A steel turn button holds up the easel's folded rear leg, and it needs something to be screwed to. Measure heights from the underside of the box walls, and distances from the inner face of the channel wall, which is 30 mm high.

The button turns on a vertical axis 10 mm from the wall, with its top face at 2.6 mm; its tail reaches 6 mm behind the axis. It is held from below by a 3.9 mm tapping screw that enters your part by 12.5 mm. The leg's fork bar passes up and down beside the part; its near face is 23.6 mm from the wall. A drawer slides overhead at 30 mm.

The leg rests on the button with about 6 N, 18.6 mm from the axis. Allow 30 N for jolts. Outdoor use; 2,000 a year.

I use a beech block, 40 mm long, 20 mm wide and 20 mm high, glued to the channel wall. Its 20 mm width centres the button's axis in the wood and stays 3.6 mm clear of the passing fork bar. With its underside at 2.6 mm, its top is at 22.6 mm, well below the drawer.

A jolt of 30 N at the button's nose levers on its tail, 6 mm behind the axis, and pulls the screw with about 30 × 24.6 / 6 = 120 N. The screw bites across the grain, which beech holds well. Its pilot is 2.7 mm wide and 14 mm deep, a little deeper than the screw goes, and 6 mm of wood remains above it.

The 40 × 20 mm glue face is long grain against long grain, so no second fastener is needed.

CAD program (OpenSCAD, mm):

```openscad
// Button mount. The origin is on the button's axis, at the block's underside:
// 2.6 mm above the underside of the box walls and 10 mm from the channel wall.
// X runs along the wall, and Z points up.

$fn = 96;

pivot_pilot = 2.7;
pivot_depth = 14;
mount_l = 40;
mount_w = 20;
mount_h = 20;

eps = 0.01;

difference() {
    translate([-mount_l / 2, -mount_w / 2, 0])
        cube([mount_l, mount_w, mount_h]);

    translate([0, 0, -eps])
        cylinder(d = pivot_pilot, h = pivot_depth + eps);
}
```
